The brush head of a floor scrubber rises on a fork, and this part runs parallel to the fork, on one side only, to keep the head level. It joins two shoulder screws, 10 mm in diameter with shoulders 8 mm long, each of which also holds a 2.5 mm nylon washer; the front screw lies 238 mm ahead of the rear one and 17.5 mm below it, and swings up by 8 degrees and down by 2.5. The fork's arm runs in the same plane with its top edge 25 mm below the line of the screws, the tank's underside lies 24 mm above the rear screw and reaches 120 mm forward of it, pad drag puts up to 640 N of push or pull on the part, splashes of cleaner reach it, and 2,000 a year are wanted.

Only the distance between the two holes matters for the motion: the root of 238² + 17.5² is 238.6 mm. A straight flat bar with round ends gives it. It is laser-cut from 5 mm S355 and powder coated.

Thickness follows from the screws: 5 mm of plate and 2.5 of washer leave 0.5 mm of play on the 8 mm shoulder. The holes are 10.3 mm.

Width is limited from above. With the head fully raised, the bar's top edge comes up towards the tank, and at 24 mm wide it still passes 4 mm below. Towards the fork's arm 13 mm stay free.

Strength is no issue at that width. Beside a hole 13.7 x 5 mm remain, so 640 N gives 9 MPa, and the bar would buckle only at about 9 kN.

The model, in FreeCAD:

```python
"""Link. Keeps the head level as it rises.
Drawn where it sits in the machine: x points aft, y to the right from the middle, z up from the floor; the rear screw is at x = 560, z = 188"""

import FreeCAD as App
import Part
from FreeCAD import Vector

PLATE, SHIM, FRAME_Y = 5, 2.5, 110  # 5 mm plate; a nylon washer lies in every pivot
ARM_Y = FRAME_Y + SHIM + 0.25
BRUSH_X = 322
FORK_PIVOT = (560, 146)
HEAD_PIN = (BRUSH_X, 128.5)
LINK_RISE = 42

ends = [Vector(x, ARM_Y, z + LINK_RISE) for x, z in (FORK_PIVOT, HEAD_PIN)]
rear, front = ends
along = (rear - front).normalize() * (24 / 2)
across = Vector(-along.z, 0, along.x)

outline = Part.Wire([
    Part.Arc(rear + across, rear + along, rear - across).toShape(),
    Part.LineSegment(rear - across, front - across).toShape(),
    Part.Arc(front - across, front - along, front + across).toShape(),
    Part.LineSegment(front + across, rear + across).toShape(),
])
link = Part.Face(outline).extrude(Vector(0, PLATE, 0))
holes = [Part.makeCylinder(10.3 / 2, PLATE, end, Vector(0, 1, 0)) for end in ends]

result = link.cut(holes)
Part.show(result)
```
